Two gripper jaws must open and close together, driven by one flat part that moves 5 mm down and back; 300 a year. Its datum is the 2.5 mm pin that joins it to a piston above, in a slot 2.9 mm wide that reaches 2.7 mm above the pin. Each jaw carries a 2 mm hardened pin, 16.3 mm below the datum and 2.2 mm to its side of centre when closed, and must move 2 mm outwards. The jaws leave a gap of 2.85 mm for this part, in a room 16.5 mm across, whose ceiling is 7.8 mm below the datum, with a 14 mm bore above it. Below, a fixed plate starts 24.8 mm down, is 4 mm thick, has a 13 mm hole for guidance and is the lower stop. A return spring, 10.1 mm inside and 12.5 mm outside, bears 27.3 mm down with up to 47 N. Air pushes with 77 N. The jaws must centre within 0.05 mm over millions of strokes.

Sliding pins would soon wear grooves in soft steel, so the part is 42CrMo4: cut from plate, milled, hardened and ground to 2.8 mm.

Two slanted slots do the work. Each rises 5 mm for 2 mm sideways, so both jaws move equally from one stroke. They are 2.1 mm wide for the 2 mm pins and slightly longer than the travel, so the pins never reach their ends. On the way up the jaws stop the part, through these pins, when they grip or meet. About 2 mm of steel remains between them.

Centring depends on guiding both ends. The piston holds the 8 mm wide tab at the top. Below, the stem's edges are rounded to 12.97 mm and run in the plate's 13 mm hole, with 0.015 mm to each side.

The body is 15.8 mm wide. Its lower shoulder meets the plate after exactly 5 mm and forms the stop. At the end of the stem a second shoulder takes the spring, and a 9.5 mm tip keeps the coils centred.

The part in FreeCAD (millimetres):

```python
"""Wedge, with its jaws closed. The origin is on its centre line, 138.2 above the piston pin that is the brief's datum; z points up, and the jaws move along y."""

import math
import FreeCAD as App
import Part
from FreeCAD import Vector

SLIDE_PLAY = 0.05
GUIDE_PLAY = 0.03
JAW_STROKE = 2
WEDGE_STROKE = 5
GRIPPER_LOW = -163
JAW_PIN_Y = 2.2
JAW_PIN_Z = -154.5
WEDGE_T, WEDGE_W, WEDGE_TOP, WEDGE_TAB_W, WEDGE_GUIDE_D, WEDGE_TIP_W, WEDGE_TIP_L = 2.8, 15.8, -146.5, 8, 13, 9.5, 3
PISTON_LOW = -140.7
PISTON_SLOT = 5.2
PISTON_PIN_Z = -138.2
PISTON_PIN_D = 2.5
PIN_D = 2
GRIP_SPRING_TOP = -165.5
X = Vector(1, 0, 0)


def groove(piece, d, start, width):
    """Cuts a groove round the piece, down to the diameter d."""
    base = Vector(0, 0, start)
    ring = Part.makeCylinder(d + 5, width, base).cut(Part.makeCylinder(d / 2, width, base))
    return piece.cut(ring)


def slot(centre, along, length, width):
    """A slot through the wedge. length: between the centres of its ends."""
    u = Vector(along).normalize()
    v = X.cross(u)
    r = width / 2
    a, b = centre - u * (length / 2), centre + u * (length / 2)
    edges = [
        Part.LineSegment(a + v * r, b + v * r).toShape(),
        Part.Arc(b + v * r, b + u * r, b - v * r).toShape(),
        Part.LineSegment(b - v * r, a - v * r).toShape(),
        Part.Arc(a - v * r, a - u * r, a + v * r).toShape(),
    ]
    return Part.Face(Part.Wire(edges)).extrude(X * WEDGE_T)


WEDGE_LOW, WEDGE_STEM_D = GRIPPER_LOW + WEDGE_STROKE, WEDGE_GUIDE_D - GUIDE_PLAY


def wedge_outline(stem=WEDGE_GUIDE_D):
    half = [(WEDGE_TIP_W, GRIP_SPRING_TOP - WEDGE_TIP_L), (WEDGE_TIP_W, GRIP_SPRING_TOP), (stem, GRIP_SPRING_TOP), (stem, WEDGE_LOW), (WEDGE_W, WEDGE_LOW), (WEDGE_W, WEDGE_TOP), (WEDGE_TAB_W, WEDGE_TOP),
            (WEDGE_TAB_W, PISTON_LOW + PISTON_SLOT - 0.1)]
    points = [Vector(-WEDGE_T / 2, w / 2, z) for w, z in half] + [Vector(-WEDGE_T / 2, -w / 2, z) for w, z in half[::-1]]
    return Part.Face(Part.makePolygon(points + points[:1]))


wedge = wedge_outline().extrude(X * WEDGE_T)
for way in (-1, 1):  # each slot moves one jaw
    centre = Vector(-WEDGE_T / 2, way * (JAW_PIN_Y + JAW_STROKE / 2), JAW_PIN_Z + WEDGE_STROKE / 2)
    wedge = wedge.cut(slot(centre, Vector(0, way * JAW_STROKE, WEDGE_STROKE), math.hypot(JAW_STROKE, WEDGE_STROKE) + 0.6, PIN_D + 2 * SLIDE_PLAY))
wedge = groove(wedge, WEDGE_STEM_D, GRIP_SPRING_TOP, WEDGE_LOW - GRIP_SPRING_TOP)
wedge = wedge.cut(Part.makeCylinder(PISTON_PIN_D / 2, WEDGE_T, Vector(-WEDGE_T / 2, 0, PISTON_PIN_Z), X))

result = wedge.removeSplitter()
Part.show(result)
```
